Fingers pull a server power supply from its bay by this grip, with up to 100 N. It covers a U-shaped steel strap, 1.2 mm thick and 4.6 high, 34.7 wide outside, whose crossbar ends 17 mm ahead of the pivot axis. Folded up or down, the handle lies against a front wall 3.6 mm behind the axis, over screw heads 2 mm high that sit 16 mm from the handle's middle and 16 mm above and below the axis. To one side an inlet's flange begins 20.2 mm from the middle, and the unit's edge is 21.3 mm away on the other. Warm exhaust air blows over it.

PA6 V0 is moulded straight over the strap: it is tough, stands the warm air and needs no fastener, since the U is locked inside it.

The width is 39.4 mm, so the folded grip passes the inlet's flange with 0.5 mm to spare. It starts 9.6 mm from the axis, which leaves the pivots bare, and ends at 18.6. The opening between its arms is 30.6 mm wide, and the bar's inner face stands 17.8 mm from the wall when the handle is level: room for a finger.

The bar is 4.4 mm deep and 7 high, with the steel at its centre: 1.6 mm of nylon before and behind it, and 1.2 above and below. The height also decides how far the handle folds; at 82 degrees the arms lie just clear of the screw heads.

One degree of draft runs from the middle plane, and edges rounded by 0.7 mm spare the fingers.

The part in CadQuery (millimetres):

```python
"""Handle grip. Moulded over the strap, in the strap's coordinates."""

import cadquery as cq

EAR_X = 17.5
SIDE_PLAY = 0.15
STRAP_T, STRAP_H, STRAP_L = 1.2, 4.6, 17
GRIP_W, GRIP_H, GRIP_BAR, GRIP_FROM, GRIP_L = 39.4, 7, 4.4, 9.6, 18.6


def make_handle_strap():
    """About the middle of the pivot axis, which is x."""
    width = 2 * (EAR_X - SIDE_PLAY)
    inside = (
        cq.Workplane("XY")
        .box(width - 2 * STRAP_T, STRAP_L - STRAP_T, STRAP_H, centered=(True, False, True))
        .translate((0, STRAP_T - STRAP_L, 0))
        .edges("|Z and <Y")
        .fillet(STRAP_T)
    )
    return (
        cq.Workplane("XY")
        .box(width, STRAP_L, STRAP_H, centered=(True, False, True))
        .translate((0, -STRAP_L, 0))
        .edges("|Z and <Y")
        .fillet(2 * STRAP_T)
        .cut(inside)
    )


x_out, x_in = GRIP_W / 2, GRIP_W / 2 - GRIP_BAR
outline = (
    cq.Workplane("XY")
    .moveTo(-x_out, -GRIP_FROM)
    .lineTo(-x_out, 3.2 - GRIP_L)
    .tangentArcPoint((3.2, -3.2))
    .lineTo(x_out - 3.2, -GRIP_L)
    .tangentArcPoint((3.2, 3.2))
    .lineTo(x_out, -GRIP_FROM)
    .lineTo(x_in, -GRIP_FROM)
    .lineTo(x_in, GRIP_BAR - GRIP_L + 1)
    .tangentArcPoint((-1, -1))
    .lineTo(1 - x_in, GRIP_BAR - GRIP_L)
    .tangentArcPoint((-1, 1))
    .lineTo(-x_in, -GRIP_FROM)
    .close()
)

grip = (
    outline
    .extrude(GRIP_H / 2, taper=1)
    .mirror("XY", union=True)
    .faces("|Z")
    .edges()
    .fillet(0.7)
    .cut(make_handle_strap())
)

result = grip
```
